Design the wheel rim for a 1:14 toy sports car. One rim has to serve all four corners, driven and free: 800,000 a year.

Measure from the wheel's outer face, on its axis, going inward.

- Tyre: soft, stretchable and hollow, 55 mm across and 20 wide, starting at 0. It grips the rim with two beads, from 1.2 to 2.2 and from 17.1 to 18.2, both 40.1 across when free. Its lips clear a diameter of 42.6.
- The tyre's outer bead has two opposite notches, 3.2 wide and reaching out to a radius of 22.6, to stop it creeping. They run from 1.2 to 2.2 deep and open into the hollow, which leaves room for keys down to 4.
- Axle: 3 mm steel, coming from the inner side. On driven wheels it ends at 5.6 and is knurled from 6 to 12.2; on free ones it ends at 6.2 and is knurled from 6.6 to 12.8, and turns in a boss 6.4 across whose end is at 18.
- Torque through the axle: up to 0.05 N m.
- The outer face is on show and should look like a sports wheel.

The tyre sets the barrel: a bed 41 mm across, so the 40.1 beads sit stretched, between flanges of 42.6 outside and 42.2 inside. Two keys, 3 wide and standing 2 proud of the bed, fill the tyre's notches and carry the torque if the beads slip. Each bears on 1 mm of the tyre's depth, or 2 mm²: at 0.05 N m that is 0.05 / 0.0215 / 2 = 1.2 N a key and 0.6 MPa, which soft rubber bears.

I mould it in ABS. The bed lies between two flanges, so two side slides form it. The barrel's wall is 1.2 to 1.45 mm.

The hub is about 7 mm across and ends at 17.7, 0.3 short of the free wheels' boss. Its bore starts at 3.2 to guide the axle in, then narrows to 2.97 from 13 to 5.6 deep, which covers the whole knurl. At 0.05 N m the knurl passes 0.05 / 0.0015 = 33 N at its surface.

Five windows leave five spokes, each slotted and forked toward the barrel. The windows go straight through, so the mould needs no further slides for them.

CAD program (CadQuery, mm):

```python
"""Rim, drawn about z: its outer face is at 0 and inward is -z."""

import math
import cadquery as cq

PIN_RUN = 3.2
PIN_PRESS = 2.97
RIM_D = 41
BEAD = (-18.2, -1.2)


def lean(depth, angle):
    return abs(depth) * math.tan(math.radians(angle))


def rounded(points):
    """A closed outline through corners (x, y, radius)."""
    outline = cq.Workplane("XY")
    for k, (x, y, radius) in enumerate(points):
        corner = cq.Vector(x, y)
        before = (cq.Vector(*points[k - 1][:2]) - corner).normalized()
        after = (cq.Vector(*points[(k + 1) % len(points)][:2]) - corner).normalized()
        half = before.getAngle(after) / 2
        start = corner + before * (radius / math.tan(half))
        middle = corner + (before + after).normalized() * (radius / math.sin(half) - radius)
        end = corner + after * (radius / math.tan(half))
        outline = outline.lineTo(start.x, start.y) if k else outline.moveTo(start.x, start.y)
        outline = outline.threePointArc((middle.x, middle.y), (end.x, end.y))
    return outline.close()


def turned(profile):
    """A revolve of (radius, place) about z."""
    return cq.Workplane("XZ").polyline(profile).close().revolve(360, (0, 0, 0), (0, 1, 0))


def bore(mouth, end, d, draft=0.0):
    """A hole with a lead-in of 0.3 at its mouth."""
    return turned([(0, mouth), (d / 2 + 0.3, mouth), (d / 2, mouth + math.copysign(0.3, end - mouth)), (d / 2 - lean(end - mouth, draft), end), (0, end)])


r, spokes = RIM_D / 2, 5

part = turned([
    (0, -2.4), (5, -2.4), (r - 1.6, -0.8), (r - 1.2, 0), (r + 0.8, 0), (r + 0.8, BEAD[1]),
    (r, BEAD[1]), (r, BEAD[0]), (r + 0.6, BEAD[0]), (r + 0.6, -18.7), (r - 0.2, -19.5),
    (r - 1.2, -19.5), (r - 1.45, -3.6), (3.6, -5), (3.3, -17.7), (0, -17.7),
])

tyre_keys = (
    cq.Workplane("XY", origin=(0, 0, -4))
    .pushPoints([(r + 0.6, 0), (-r - 0.6, 0)])
    .rect(2.8, 3)
    .extrude(BEAD[1] + 4)
)
part = part.union(tyre_keys)

window = rounded([(5.6, 0, 1), (13.6, -6, 1), (17.4, -5.6, 0.6), (18.8, 0, 12), (17.4, 5.6, 0.6), (13.6, 6, 1)]).extrude(-5.4, taper=2)
fork = rounded([(12.6, 0, 0.4), (18.2, -3.2, 0.5), (18.2, 3.2, 0.5)]).extrude(-5.4, taper=2)
groove = cq.Workplane("XY").center(7.9, 0).rect(7, 1.7).extrude(-2.8, taper=2)

for k in range(spokes):
    part = part.cut(window.rotate((0, 0, 0), (0, 0, 1), 72 * k + 36))
    part = part.cut(fork.rotate((0, 0, 0), (0, 0, 1), 72 * k))
    part = part.cut(groove.rotate((0, 0, 0), (0, 0, 1), 72 * k))

part = part.cut(turned([(0, 0), (2 + lean(3, 10), 0), (2, -3), (0, -3)]))
part = part.cut(bore(-17.7, -5.6, PIN_PRESS))
part = part.cut(bore(-17.7, -13, PIN_RUN, 1))

result = part
```
